A cart's plastic side needs a firm point on the steel frame behind it. Design the rail that provides it.

The rail spans two upright square steel tubes, 40 mm wide with 6 mm corner radii, whose centres are 260 mm apart. Take the midpoint between them, on their outer faces, as the datum. There a round spacer, 30 mm across, must stand square to the rail on its M8 stud, which is 12 mm long with a 2.65 mm run-out groove at the shoulder. The spacer's length will be matched to the rail, so its seat may lie 10 to 15 mm outside the tubes. Nothing may reach inward past the tubes' outer faces, because electrical units stand there.

Load: a student leaning on the cart, 100 N inward through the spacer. Two rails per cart, 80 a year.

Thread length sets the thickness here. The stud has 12 - 2.65 = 9.35 mm of thread, so a 12 mm plate takes all of it and the stud's end stays flush with the inner face. No nut or boss is needed where the electrical units stand.

The rail is laser-cut from S235 plate, 270 x 50 mm, with one M8 thread through its middle. It overlaps each tube by 25 mm and ends 15 mm short of the tube's outer corner. That leaves a flat ledge for a weld.

The lean hardly loads it. Over the 220 mm between the tubes, 100 N gives 100 x 220 / 4 = 5.5 N m. At the threaded hole the section modulus is 42 x 12² / 6 = 1008 mm³, so the stress is 5.5 MPa.

CAD program (FreeCAD, mm):

```python
"""Side rail."""

import FreeCAD as App
import Part
from FreeCAD import Vector

SIDE_RAIL = 12
FRAME_SPAN = (260, 190)


def rounded(width, height, thickness, radius):
    box = Part.makeBox(width, height, thickness, Vector(-width / 2, -height / 2, 0))
    corners = [e for e in box.Edges if e.BoundBox.ZLength > thickness / 2]
    return box.makeFillet(radius, corners)


def side_rail_holes():
    return Part.makeCylinder(8 / 2, SIDE_RAIL + 2, Vector(0, 0, -1))


def make_side_rail():
    return rounded(FRAME_SPAN[0] + 10, 50, SIDE_RAIL, 3).cut(side_rail_holes())


result = make_side_rail()
Part.show(result)
```
